Half of a small robot's upper arm, between a motor at the shoulder and a driven elbow. Datum: shoulder axis, with x toward the elbow and z forward from the seam. Sizes in mm.

- Motor case: x -10 to 30, y ±10.05, z ±14. A 10 mm shaft leaves forward at x 0 and carries a horn, 20 across, with its near face at z 18; a 2 mm fixing screw enters at x 10.5.
- The shoulder's cheek is at z 18.3, its base 17.5 behind the axis.
- Elbow axis: x 61, parallel to z. The forearm is ±17.5 wide and reaches 18.5 behind that axis.
- Elbow horn: 20 across, outer face z 21.5, four 3.42 holes, 3.5 deep, on a 14 circle at 45°. It must drive this half.
- Rear half: meets at z 0, with 3.5 spigots 1 high at x 36, y ±12.3. Screws of 2 x 8 enter from the front and need 6.4 of thread behind.
- Torque at either joint: 1.9 N m. Make 20,000 a year.

One moulded ABS shell, 2 mm thick, does the work of housing, arm and elbow cheek.

Round the shoulder it stays within z 17.5, 0.8 mm clear of the cheek and 0.5 mm clear of the shoulder's horn. Ribs grip the motor 0.04 mm tight, so its torque goes into the shell without play, and a pad takes the fixing screw. Beyond the motor a 1.2 mm bulkhead, with a 5 mm gap in its middle, stiffens the section before the fork opens.

The elbow cheek steps out to z 26 and is hollow, to take the horn. Four 3.5 mm pegs press into the horn, 0.08 tight. Each sees 1.9 N m / (4 x 7 mm) = 68 N, so it stands on an oblong post, 4 x 6 mm, with the long side in the direction of the force. The cheek itself needs no screw on the elbow's axis.

The fork's floor has 6 mm corners. Two screw wells beside it, tied to wall and bulkhead, hold the seam shut where the fork would spread it. With 1.6 mm under each head and the 1 mm spigot, an 8 mm screw has its 6.4 mm of thread.

The part in CadQuery (millimetres):

```python
"""Upper arm front."""

import math
import cadquery as cq

UPPER_ARM = 61  # shoulder roll to elbow
WALL = 2
DRAFT = 1
FINE_DRAFT = 0.6  # ribs, bosses and bores
RIB = 1  # at its tip
LIMB = 17.5  # half the width of a limb between the cheeks of a fork
FORK = 18.3  # inner face of a cheek
CHEEK = 25.5  # the posts are drawn to 6 past this, through the wall; this cheek's outer face is at 26
BEYOND = 70  # past every shell, from its seam
CLEAR, HEAD_HOLE = 2.3, 4.3
WELL_D, SPIGOT_D, SPIGOT_H = 6.6, 3.5, 1
FLOOR = 1.6  # under a screw's head
SERVO_NEAR, SERVO_FAR, SERVO_W, SERVO_FACE = 10, 30, 20.1, 14
CASE_SCREW = 10.5
CRUSH = 0.04
HORN_OUT = 21.5
PEG_CIRCLE, PEG_D = 14, 3.5
POST_W, POST_L = 4, 6  # under a peg, across and along its circle
SHAFT_HOLE = 12.4
LEAD_SLOT = 2.5  # half the width of a cable way
UPPER_ROWS = [(-16.7, -16.7, 16.7, LIMB, 5.5), (9, -16.2, 16.2, LIMB, 5.5), (22, -15.5, 15.5, LIMB, 5.5), (29, -16.3, 16.3, 20.5, 5), (35, -18, 18, 24.8, 4.6), (46, -18, 18, 26, 4), (UPPER_ARM + 18, -18, 18, 26, 3.6)]
UPPER_SCREWS = [(36, -12.3), (36, 12.3)]
ELBOW_REACH = 18.5  # of the forearm behind the elbow


def slope(degrees):
    return math.tan(math.radians(degrees))


def prism(x0, x1, y0, y1, near, far, z0, z1, grow=0.0):
    """A rectangle at z0, moved outward by grow, drawn to z1 and widening by the fine draft.
    near, far: the radii of its corners at x0 and at x1."""
    sketches = []
    for z, g in ((z0, grow), (z1, grow + abs(z1 - z0) * slope(FINE_DRAFT))):
        sketch = (
            cq.Sketch()
            .rect(x1 - x0 + 2 * g, y1 - y0 + 2 * g)
            .vertices("<X").fillet(near + g)
            .reset()
            .vertices(">X").fillet(far + g)
            .reset()
        )
        sketches.append(sketch.moved(cq.Location(cq.Vector((x0 + x1) / 2, (y0 + y1) / 2, z))))
    return cq.Workplane("XY").placeSketch(*sketches).loft(ruled=True)


def turned(profile, x=0.0, y=0.0):
    """A profile (radius, z) revolved about the upright axis at x, y."""
    return cq.Workplane("XZ", origin=(x, y, 0)).polyline(profile).close().revolve(360, (0, 0, 0), (0, 1, 0))


def pin(x, y, z0, z1, d, draft=FINE_DRAFT):
    """A round boss or bore: d across at z0, and wider by the draft toward z1."""
    return turned([(0, z0), (d / 2, z0), (d / 2 + abs(z1 - z0) * slope(draft), z1), (0, z1)], x, y)


def section(x, y0, y1, high, n, base, lean):
    """The outline across X at x: y0 to y1 wide at its base and high at the ridge; its flanks lean in by the draft."""
    lean, fine = min(lean * high, 0.3 * (y1 - y0)), []
    for k in range(401):
        across, rise = math.cos(k * math.pi / 400), math.sin(k * math.pi / 400) ** (2 / n) if 0 < k < 400 else 0
        half = (y1 if across > 0 else -y0) - lean * rise
        fine.append(cq.Vector(x, half * math.copysign(abs(across) ** (2 / n), across), base + high * rise))
    run = [0]
    for a, b in zip(fine, fine[1:]):
        run.append(run[-1] + (b - a).Length)
    points = [fine[0]]
    for k in range(1, 14):
        s = run[-1] * k / 14
        i = sum(r <= s for r in run) - 1
        points.append(fine[i] + (fine[i + 1] - fine[i]) * ((s - run[i]) / (run[i + 1] - run[i])))
    points.append(fine[-1])
    ways = [cq.Vector(0, -lean, way * high).normalized() * (run[-1] / 14) for way in (1, -1)]
    arch = cq.Edge.makeSpline(points, tangents=ways, parameters=list(range(15)), scale=False)
    return cq.Wire.assembleEdges([arch, cq.Edge.makeLine(points[-1], points[0])])


def rounded(row, depth):
    """Rows that close an end over depth, as a barrel about Z."""
    x, y0, y1, high, n = row
    rows = []
    for f in (0.12, 0.2, 0.3, 0.4, 0.5, 0.6, 0.7, 0.8, 0.87, 0.93, 0.97, 0.99, 1):
        full = (1 - (1 - f * f) ** (n / 2)) ** (1 / n)
        rows.append((x + depth * (1 - math.sqrt(1 - f * f)), y0 * f, y1 * f, high * full, n))
    return rows


def even(rows, step):
    """Rows at even steps, on curves that pass through the given ones and never overshoot them."""
    steps = [math.hypot(b[0] - a[0], max(abs(v - u) for u, v in zip(a[1:4], b[1:4]))) for a, b in zip(rows, rows[1:])]
    rates = [[(v - u) / h for u, v in zip(a, b)] for a, b, h in zip(rows, rows[1:], steps)]
    slopes = [rates[0], *([2 * p * q / (p + q) if p * q > 0 else 0 for p, q in zip(a, b)] for a, b in zip(rates, rates[1:])), rates[-1]]
    out, count = [], max(round(sum(steps) / step), 12)
    for i in range(count):
        s, k = i * sum(steps) / (count - 1), 0
        while k < len(steps) - 1 and s > steps[k]:
            s, k = s - steps[k], k + 1
        t, h = s / steps[k], steps[k]
        out.append([(1 + 2 * t) * (1 - t) ** 2 * a + t * (1 - t) ** 2 * h * p + t * t * (3 - 2 * t) * b + t * t * (t - 1) * h * q for a, b, p, q in zip(rows[k], rows[k + 1], slopes[k], slopes[k + 1])])
    return out


def near(rows):
    """The rows before and after each row."""
    return [(rows[max(k - 1, 0)], rows[min(k + 1, len(rows) - 1)]) for k in range(len(rows))]


def steep(a, b, i):
    return math.hypot(1, (b[i] - a[i]) / (b[0] - a[0]))


def body(rows, inset, start, end, step=4.5):
    """A smooth half body along X over z = 0. start, end: the depths that close its ends. step: between its sections.
    With inset: the room inside a wall of that thickness, which runs 1 past the seam."""
    past = 1 if inset else 0
    rows = [(x, y0 + inset * steep(a, b, 1), y1 - inset * steep(a, b, 2), high - inset * steep(a, b, 3) + past, n) for (x, y0, y1, high, n), (a, b) in zip(rows, near(rows))]
    for way, depth in ((1, start), (-1, end)):
        first, *rest = rows[::way]
        first = (first[0] + way * inset, *first[1:])
        rows = (rounded(first, way * (depth - inset)) + rest)[::way]
    rows = even(rows, step)
    return cq.Solid.makeLoft([section(*r, -past, slope(1.5) * min(max(steep(a, b, 1), steep(a, b, 2)), 4)) for r, (a, b) in zip(rows, near(rows))])


def fork_slot(x0, x1, corner):
    """The gap of a fork, right through along Y. Its floor is at x0, with round corners; it is open past x1."""
    lean = math.copysign(slope(DRAFT) * (FORK + 3), x0 - x1)
    return (
        cq.Workplane("XZ")
        .polyline([(x0 + lean, -3), (x0, FORK), (x1, FORK), (x1, -3)])
        .close()
        .extrude(BEYOND, both=True)
        .faces(">Z").edges("<X")
        .fillet(corner)
    )


def upper_arm_skin(inset=0.0):
    return body(UPPER_ROWS, inset, 16.7, 18)


def elbow_slot():
    return fork_slot(UPPER_ARM - ELBOW_REACH - 0.8, 100, 6)


def peg(tip, root, d=PEG_D):
    """Fits a hole in a horn, and so has no draft."""
    r = d / 2
    return turned([(0, tip), (r - 0.3, tip), (r, tip + 0.3), (r, root), (0, root)])


def cheek_mount(x):
    """Inside a cheek: four pegs on oblong posts, which bear the servo's stall torque."""
    post = prism(-POST_W / 2, POST_W / 2, -POST_L / 2, POST_L / 2, 1.9, 1.9, HORN_OUT, CHEEK + 6)
    post = post.union(peg(FORK + 0.05, HORN_OUT + 1)).translate((PEG_CIRCLE / 2, 0, 0))
    return [post.rotate((0, 0, 0), (0, 0, 1), 45 + 90 * k).translate((x, 0, 0)) for k in range(4)]


def rib(x0, x1, y0, y1, low):
    """Stands on the inside of a shell and reaches down to low."""
    long, wide, high = abs(x1 - x0), abs(y1 - y0), 45 - low
    grow = 2 * high * slope(FINE_DRAFT)
    return (
        cq.Workplane("XY", origin=((x0 + x1) / 2, (y0 + y1) / 2, low))
        .rect(long, wide)
        .workplane(offset=high)
        .rect(long + grow, wide + grow)
        .loft(ruled=True)
    )


def servo_cradle(far=23.5):
    """Ribs that grip a servo whose axis is Z, and the pad for its case screw."""
    half, low = RIB / 2, 6.5
    ribs = [rib(x - half, x + half, -15, 15, low) for x in (-2, far)]
    ribs += [rib(9, 17.5, -half, half, low).rotate((0, 0, 0), (0, 0, 1), angle) for angle in (135, -135)]
    ribs += [rib(SERVO_FAR - 4, SERVO_FAR + 3, y - half, y + half, low) for y in (-5.5, 5.5)]
    case = prism(-SERVO_NEAR, SERVO_FAR, -SERVO_W / 2, SERVO_W / 2, 7, 2, SERVO_FACE, 0, -CRUSH)
    return [r.cut(case) for r in ribs] + [pin(CASE_SCREW, 0, SERVO_FACE, 30, WELL_D)]


def shaft_holes():
    """For a servo's shaft and its case screw."""
    return [pin(0, 0, SERVO_FACE - 2, LIMB + 0.5, SHAFT_HOLE, 0), counterbore(CASE_SCREW, 0, SERVO_FACE - 1, SERVO_FACE + FLOOR, LIMB + 0.5)]


def counterbore(x, y, low, seat, top=BEYOND):
    r = HEAD_HOLE / 2
    return turned([(0, low), (CLEAR / 2, low), (CLEAR / 2, seat), (r, seat), (r + (top - seat) * slope(FINE_DRAFT), top), (0, top)], x, y)


def posts(spots, low=-2.0):
    """Wells that take a screw's head."""
    return [pin(x, y, low, BEYOND, WELL_D) for x, y in spots]


def well_holes(spots, low=0.0):
    """A socket for the other half's spigot, and the counterbore over it."""
    return [pin(x, y, low - 1, low + SPIGOT_H + 0.05, SPIGOT_D + 0.2, 0).union(counterbore(x, y, low, low + SPIGOT_H + FLOOR)) for x, y in spots]


def screwed_half(skin, spots, inside, holes):
    """A half shell with what stands inside it and its holes. The screws enter on this side."""
    room = skin(WALL).cut(*[solid.val() for solid in [*posts(spots), *inside]])
    half = cq.Workplane(obj=skin()).cut(cq.Workplane(obj=room))
    for hole in [*well_holes(spots), *holes]:
        half = half.cut(hole)
    return half


x = UPPER_ARM - ELBOW_REACH - 1.7
bulkhead = [rib(x - 1.2, x, s * LEAD_SLOT, s * 25, -2) for s in (1, -1)]
past = 2.4
corners = [rib(u - past, x - 0.5, v - math.copysign(past, v), 2 * v, -2) for u, v in UPPER_SCREWS]  # join the bosses to wall and bulkhead

result = screwed_half(upper_arm_skin, UPPER_SCREWS, [*servo_cradle(), *cheek_mount(UPPER_ARM), *bulkhead, *corners], [*shaft_holes(), elbow_slot()])
```
